- Stands on a robot's turntable at the central cable hole, which is 55 mm wide at the deck, and holds the looms where they come up.
- Datum: deck surface and the axis of the hole.
- Deck: two M6 threads, 40 mm from the axis and 11 mm to each side.
- A flat strip, 16 mm wide and 3 mm thick, hangs down the hole. Its back lies in a plane 13 mm from the axis, against the post, with an M5 screw 17 mm above the deck.
- A twin loom clamp, 38 mm wide, is screwed over the strip with one M5 screw at 32 mm.
- A rubber boot closes round the post, so its sides should be smooth and parallel.
- Side pull from the looms: taken as 50 N at the upper screw.
- Weld spatter; 1,200 a year.

A single bend does this job. The post is an angle of S355 sheet, laser-cut, folded, tapped and painted. The pilot hole of the lower M5 thread ends only 2.4 mm from the bend, and would be drawn oval if it were cut flat, so it is drilled after folding.

Both M5 screws go into threads in the upright, so nobody has to hold a nut behind it. That sets the sheet at 5 mm, one screw diameter. Strength is no issue: 50 N × 32 mm over a section of 40 × 5 mm gives about 10 MPa.

The width of 40 mm leaves 5.7 mm beside the holes for the deck screws, and gives the boot two straight flanks to grip. The clamp bears on the strip alone; its sides stand 3 mm clear of the post. The upright is 46 mm high, 14 mm above the upper screw.

The upright stands over the hole, and the foot runs outward for 36 mm: it bridges the hole for about 15 mm, and lies on the deck beyond. Its two 6.6 mm holes lie 27 mm from the upright's face, on the deck's threads and well clear of the 7.5 mm inside bend, so the screw heads sit flat.

The part in FreeCAD (millimetres):

```python
"""Cable post. The deck is z = 0, and the hole's axis stands at x = 0, y = -13."""

import math
import FreeCAD as App
import Part
from FreeCAD import Vector

CLEARANCE = {3: 3.4, 4: 4.5, 5: 5.5, 6: 6.6, 8: 9, 10: 11}


def angle(wide, thick, foot, upright):
    """Sheet with one bend: its foot lies on z = 0 and runs along y, and its upright stands on y = 0."""
    radius = 1.5 * thick
    t, r = thick, radius + thick
    x = -wide / 2
    inner = r - radius * math.sqrt(0.5)
    outer = r - r * math.sqrt(0.5)
    section = [
        Part.LineSegment(Vector(x, r, 0), Vector(x, foot, 0)),
        Part.LineSegment(Vector(x, foot, 0), Vector(x, foot, t)),
        Part.LineSegment(Vector(x, foot, t), Vector(x, r, t)),
        Part.Arc(Vector(x, r, t), Vector(x, inner, inner), Vector(x, t, r)),
        Part.LineSegment(Vector(x, t, r), Vector(x, t, upright)),
        Part.LineSegment(Vector(x, t, upright), Vector(x, 0, upright)),
        Part.LineSegment(Vector(x, 0, upright), Vector(x, 0, r)),
        Part.Arc(Vector(x, 0, r), Vector(x, outer, outer), Vector(x, r, 0)),
    ]
    wire = Part.Wire([s.toShape() for s in section])
    return Part.Face(wire).extrude(Vector(wide, 0, 0))


BRACKET_WIDE, BRACKET_THICK, BRACKET_FOOT, BRACKET_BOLT, BRACKET_PITCH, BRACKET_OVER = 40, 5, 36, 27, 22, 14
POST_CLAMP = 32
GUIDE_SCREW = 17
CLAMP_SCREW = 5


def cable_bracket(*heights):
    """An angle whose upright carries a loom clamp"""
    piece = angle(BRACKET_WIDE, BRACKET_THICK, BRACKET_FOOT, max(heights) + BRACKET_OVER)
    holes = [
        Part.makeCylinder(CLEARANCE[6] / 2, BRACKET_THICK + 2, Vector(side * BRACKET_PITCH / 2, BRACKET_BOLT, -1))
        for side in (-1, 1)
    ]
    thread = [
        Part.makeCylinder(CLAMP_SCREW / 2, BRACKET_THICK + 2, Vector(0, -1, height), Vector(0, 1, 0))
        for height in heights
    ]
    return piece.cut(holes + thread)


result = cable_bracket(GUIDE_SCREW, POST_CLAMP)
Part.show(result)
```
